The battery of a mower sits under a folded cover that is open at its two ends. Design the panel that closes an end; both ends take the same one.

Datum: the middle of the cover's top face, outside.
- The cover is of 2 mm mild steel. Its outside runs level to 114 mm each side, slopes to 130 mm out and 16 mm down, then drops straight to 215 mm down. Its bends have an outside radius of 4 mm.
- The panel lies against the cover's edges and is joined to them all round.
- The mower's hood is 230 mm below the datum. On it, in the middle of one end, stands a cable clamp 36 mm wide and 30 mm high, which reaches through the panel's plane.
- The cover is lifted straight off, with the clamp and cables left in place.
- Rain and hosing; 600 a year.

Closing the end calls for a flat panel and nothing more, so it is laser-cut from 2 mm S235, the cover's own thickness. Equal sheets weld without one burning through before the other. Bare S235 would rust in rain and hosing, so the cover is painted once both panels are welded on.

The outline is the cover's outside shape, 260 mm wide and 215 mm high. Its upper corners have the bends' 4 mm radius, so the panel lies flush on the edges and the seam runs along the outside, where the torch reaches it. The lower outer corners have the same radius. The two corners where the clamp's notch opens below stay square, and are deburred.

The bottom edge ends 15 mm above the hood, but the clamp is 30 mm high. A notch in the middle, 44 mm wide and 18 mm high, gives it 4 mm at each side and 3 mm above. Because the notch is open below, the cover lifts straight off over the clamp.

At the other end the same notch is unused; it lets water and air out.

CAD program (FreeCAD, mm):

```python
"""Cover end. The origin is level with the cover's top face, in the middle of the panel's width and thickness, not of the cover's length."""

import FreeCAD as App
import Part
from FreeCAD import Vector

SHEET = 2
ARCH = [(-430, 222), (-280, 272), (-220, 368), (-100, 442), (85, 442), (187, 405), (295, 290), (345, 185)]
HOOD_INSET = 12
BOX_L = 260
BOX_H = 215
BOX_TOP = 660
BOX_BEVEL = 16
CLAMP = (36, 30, 30)

HOOD_TOP = ARCH[3][1] - HOOD_INSET  # the arch is level at its top


def symmetric(half):
    return [(-x, y) for x, y in half[::-1]] + half


def edges_along_x(shape):
    return [e for e in shape.Edges if abs(e.tangentAt(e.FirstParameter).x) > 0.99]


BOX_SECTION = symmetric([(BOX_L / 2 - BOX_BEVEL, 0), (BOX_L / 2, -BOX_BEVEL), (BOX_L / 2, -BOX_H)])

# notch for the cable clamp
notch_w = CLAMP[0] + 8
notch_h = 2 * CLAMP[2] + 6
notch = Part.makeBox(
    2 * SHEET, notch_w, notch_h,
    Vector(-SHEET, -notch_w / 2, HOOD_TOP - BOX_TOP - notch_h / 2),
)
notch = notch.makeFillet(3, edges_along_x(notch))

points = [Vector(-SHEET / 2, y, z) for y, z in BOX_SECTION]
panel = Part.Face(Part.makePolygon(points + points[:1])).extrude(Vector(SHEET, 0, 0))
panel = panel.makeFillet(2 * SHEET, edges_along_x(panel))

result = panel.cut(notch)
Part.show(result)
```
